Turning a stainless Tr8 x 4 screw (two starts, right hand, pitch 2, major diameter 8, root 5.5) must move a slide's carriage through this part. It works with 100 N either way and sees 435 N in a jam. Lost motion may be 0.25 mm, and users grease it.

The carriage offers a 16 mm bore with a recess 22.5 across and 3 deep at its mouth. From the recess's floor the bore runs 13 mm further. An M5 screw with a 90 degree cone point comes in from above, 5 mm behind that floor; it has to stop rotation and hold the part in its seat. In an overrun the part meets the flat end of a 20 mm coupling with an 8 mm bore, and must touch it before the carriage does, on as small a radius as possible, so that it can be freed. Yearly need: 1,500.

Brass C360 runs well on greased stainless steel and turns cleanly, so I turn the nut from bar, with bore and barrel in one chucking. It is 15 mm long. About 6.7 thread turns bear on 22 mm² each, so 100 N gives 100 / (6.7 x 22) = 0.68 MPa, which is gentle. The thread grooves are cut for 0.10 mm of play.

The flange is 22 x 3.5 and stands 0.5 mm out of its recess. On it a land of 10.5 mm diameter, 0.5 high, is all that meets the coupling. Its small radius keeps the friction torque down after a hit.

The barrel is 15.96 mm, an easy fit in the bore. The cone dimple sits 4.85 mm behind the flange's face, 0.15 short of the lock screw, so tightening the screw pulls the flange against its seat. At 2.6 mm deep it leaves 1.1 mm above the thread's root.

CAD program (build123d, mm):

```python
"""Drive nut: z = 0 is the land's face, the flange meets the recess's floor at z = 4, and +y is up, toward the lock screw."""

from math import radians, tan
from build123d import *

EDGE = 0.3  # edge break
NUT_BORE = 6
NUT_ROOT_D = 8.5
PITCH, STARTS, THREAD_ANGLE = 2, 2, 30
LEAD = PITCH * STARTS
ROOT_W = 0.65  # leaves 0.1 of backlash
FLANGE_D, FLANGE_T, FLANGE_PROUD = 22, 3.5, 0.5
LAND_D, LAND_H = 10.5, 0.5  # only this narrow, greased land meets the coupling in an overrun
NUT_L, NUT_SEAT_D, NUT_MOUTH_D = 15, 16, NUT_ROOT_D + 0.2
BARREL_D = NUT_SEAT_D - 0.04
DIMPLE_H, DIMPLE_DRAW = 2.6, 0.15  # the lock screw's cone bears on the dimple's rear side and draws the flange home
CARRIAGE_L = 60
LOCK_X = 8 - CARRIAGE_L / 2
LOCK_MOUTH_D = 6
CARRIAGE_X = 140.5
NUT_X = CARRIAGE_X - CARRIAGE_L / 2 - FLANGE_PROUD - LAND_H
DIMPLE_AT = CARRIAGE_X + LOCK_X - DIMPLE_DRAW - NUT_X
UP = (Align.CENTER, Align.CENTER, Align.MIN)


def thread_grooves(root_d, crest_d, length):
    """The trapezoidal grooves of both starts, one turn each, along z."""
    root = root_d / 2
    mouth = root + 1.1 * (crest_d / 2 - root)
    half = ROOT_W / 2 + abs(mouth - root) * tan(radians(THREAD_ANGLE / 2))
    with BuildPart() as turn:
        with BuildLine():
            Helix(LEAD, LEAD, root)
        with BuildSketch(Plane.XZ):
            Polygon((root, -ROOT_W / 2), (mouth, -half), (mouth, half), (root, ROOT_W / 2), align=None)
        sweep(is_frenet=True)
    return [Pos(0, 0, z) * turn.part for z in range(-LEAD, length + PITCH, PITCH)]


grooves = thread_grooves(NUT_ROOT_D, NUT_BORE, NUT_L)
with BuildPart() as nut:
    with Locations((0, 0, LAND_H)):
        Cylinder(FLANGE_D / 2, FLANGE_T, align=UP)
        Cylinder(BARREL_D / 2, NUT_L - LAND_H, align=UP)
    ends = nut.edges().filter_by(GeomType.CIRCLE).group_by(Axis.Z)
    chamfer(ends[0] + ends[-1], EDGE)
    Cylinder(LAND_D / 2, LAND_H, align=UP)
    with Locations(Location((0, BARREL_D / 2, DIMPLE_AT), (-90, 0, 0))), Locations((0, 0, -DIMPLE_H)):
        Cone(0, LOCK_MOUTH_D / 2, LOCK_MOUTH_D / 2, align=UP, mode=Mode.SUBTRACT)
    with Locations(Rot(180, 0, -90), Location((0, 0, NUT_L), 90)):
        CounterSinkHole(NUT_BORE / 2, NUT_MOUTH_D / 2, NUT_L, 120)
    add(grooves, mode=Mode.SUBTRACT, clean=False)

result = nut.part
```
